In an AC contactor's magnet, each outer pole needs a closed electrical loop round part of its face, so that some flux lags and the pull never drops to zero between half-waves. The laminated pole is 24 mm thick and has two parallel slots across it, 1.5 mm wide and 2 mm deep, that leave a land 5.5 mm wide between them; the outer slot is open to the pole's edge, and at their floors both widen by 0.25 mm under the land, over a height of 0.75 mm. The armature strikes the pole face up to 200 times an hour and must never touch the loop, which has to stay put under 100 Hz vibration; 400,000 are needed a year.

The loop works by the current induced in it, so its resistance should be low and it should have no joint. I blank it whole from 1.5 mm copper. The mean path is about 66 mm and the section about 2.2 mm², which gives 0.0172 x 0.066 / 2.2 = 0.5 mΩ. Brass would have more than three times that, and would delay the flux less.

The opening is 24.4 x 5.54 mm, so the ring drops over the 24 x 5.5 mm land. Its bars are about as wide as the sheet is thick, which is still a sound web to blank.

At 1.5 mm thick in a 2 mm slot, it lies 0.5 mm below the pole face, out of the armature's reach. Once it is in, a punch flattens the long bars, and their lower edges spread 0.25 mm into the undercuts. The outer slot has no wall on its far side, so the staking tool must back that bar along the pole's edge, or its copper would spread outwards instead. That holds the ring without glue, which the magnet's heat and vibration would work on.

The part in build123d (millimetres):

```python
"""Shading ring. Staked flat, so that its long sides spread into the grooves of the pole"""

from build123d import *

DRAFT = 0.5
SLIP = 0.2
STACK = 24
RING = 1.5
RING_W = 8.5
RING_GROOVE = (0.25, 0.75)
CUT = Mode.SUBTRACT
PLANES = {"x": Plane.YZ, "y": Plane.ZX, "z": Plane.XY}
BOTH_ENDS = (Rot(0, 0, 0), Rot(0, 0, 180))


def span(width, middle=0):
    return middle - width / 2, middle + width / 2


def drafted(sketch, ends, along, mode, angle):
    """Extrudes a sketch from ends[0] to ends[1]; it narrows by the draft angle on the way."""
    plane, depth = PLANES[along].offset(ends[0]), ends[1] - ends[0]
    solid = Solid.extrude(plane * sketch.face(), plane.z_dir * depth)
    sides = [f for f in solid.faces() if abs(f.normal_at().dot(plane.z_dir)) < 0.5]
    add(solid.draft(sides, plane, angle if depth > 0 else -angle) if angle else solid, mode=mode)


def pad(x, y, z, mode=Mode.ADD, along="z", r=0, angle=DRAFT):
    """A rectangular pad or pocket between three pairs of limits."""
    u, v, ends = {"x": (y, z, x), "y": (z, x, y), "z": (x, y, z)}[along]
    with BuildSketch(mode=Mode.PRIVATE) as outline:
        with Locations((sum(u) / 2, sum(v) / 2)):
            Rectangle(abs(u[1] - u[0]), abs(v[1] - v[0]))
        if r:
            fillet(outline.vertices(), r)
    drafted(outline.sketch, ends, along, mode, angle)


def ring_outline():
    with BuildSketch(mode=Mode.PRIVATE) as outline:
        RectangleRounded(STACK + 2 * (RING + SLIP), RING_W, 1)
        Rectangle(STACK + 2 * SLIP, RING_W - 2 * RING + 0.04, mode=CUT)
    return outline.sketch


with BuildPart() as ring:
    extrude(ring_outline(), RING)
    with Locations(*BOTH_ENDS):
        pad(span(STACK), (RING_W / 2 - RING - RING_GROOVE[0], RING_W / 2 - 1), (0, RING_GROOVE[1]), angle=0)

result = ring.part
```
